Each end of our chain necklace needs a piece that joins the last link to the clasp: two a necklace, 600 a year.

On the clasp side it hangs on a 2.8 mm tube, bent to a ring of 5.7 mm centre-line radius. It must slide and swing there, but be stopped by collars 4.1 mm across. To unhook, it comes off the tube's end through a 3.1 mm gap.

On the chain side it joins an oval link of 1.0 mm wire, with an opening of 2.9 x 1.8 mm that it shares with the next link's 1.0 mm wire. That link is closed through it last, and must turn freely.

The chain can be tugged with 27 N and mustn't stretch. Nothing on the chain may be wider than 6 mm. Expect sweat and constant rubbing. The workshop bends wire by hand and won't cut a die for this.

Two closed eyes in one strip of wire make a figure eight, which needs only bending and two welds. It is 316 stainless, solid, so rubbing exposes nothing different.

Both eyes have a 3.3 mm bore. That is 0.5 mm over the tube, enough to slide round its curve, and 0.8 mm under the collars. As the eyes are alike, the piece can't be fitted the wrong way round. Their centres are 4.8 mm apart, which makes it 9.7 mm long and 4.9 mm wide.

The band is 0.8 mm thick and 1.4 mm wide, with well-rounded edges. Its width turns inside the link's 1.8 mm opening and passes the 3.1 mm gap.

Each tip comes round to the waist and is laser-welded there, with filler wire. Cut square, a tip meets the waist only along its outer edge, so the wedge beside it, up to 0.55 mm wide, must be filled flush with the bore; a weld along the edge alone would be far thinner than the band. Left open, an eye would unroll under load. Closed, it sees roughly 0.318 x 27 x 2.05 / 0.12 = 150 MPa, against an annealed yield of about 205.

The model, in FreeCAD:

```python
"""Connector."""

from math import acos, degrees, sqrt
import FreeCAD as App
import Part
from FreeCAD import Vector

EYE_D, EYE_SPACING = 3.3, 4.8
EYE_BAND, EYE_W, EYE_EDGE_R = 0.8, 1.4, 0.38
EYE_R = (EYE_D + EYE_BAND) / 2
EYE_START = degrees(acos(2 * EYE_R / EYE_SPACING))
EYE_ARC = int(360 - degrees(acos(EYE_D / (EYE_D + 2 * EYE_BAND))))  # each tip comes round to the waist
WAIST_L = sqrt(EYE_SPACING**2 - (2 * EYE_R) ** 2)  # straight run, tangent to both eyes

ORIGIN = Vector(0, 0, 0)
Z_AXIS = Vector(0, 0, 1)

# corner arcs of the band section, counter-clockwise in x and z
half_x = EYE_BAND / 2 - EYE_EDGE_R
half_z = EYE_W / 2 - EYE_EDGE_R
diag = EYE_EDGE_R * sqrt(0.5)
corners = []
for sx, sz in ((1, 1), (-1, 1), (-1, -1), (1, -1)):
    center = Vector(EYE_R + sx * half_x, 0, sz * half_z)
    side = center + Vector(sx * EYE_EDGE_R, 0, 0)
    middle = center + Vector(sx * diag, 0, sz * diag)
    end = center + Vector(0, 0, sz * EYE_EDGE_R)
    corners.append((side, middle, end) if sx == sz else (end, middle, side))

edges = []
for i, (start, middle, end) in enumerate(corners):
    edges.append(Part.Arc(start, middle, end).toShape())
    edges.append(Part.LineSegment(end, corners[(i + 1) % 4][0]).toShape())
band = Part.Face(Part.Wire(edges))

ring_eye = band.revolve(ORIGIN, Z_AXIS, EYE_ARC).rotated(ORIGIN, Z_AXIS, EYE_START)
waist = band.extrude(Vector(0, -WAIST_L, 0)).rotated(ORIGIN, Z_AXIS, EYE_START)
chain_eye = ring_eye.rotated(Vector(EYE_SPACING / 2, 0, 0), Z_AXIS, 180)

result = ring_eye.fuse(waist).fuse(chain_eye).removeSplitter()
Part.show(result)
```
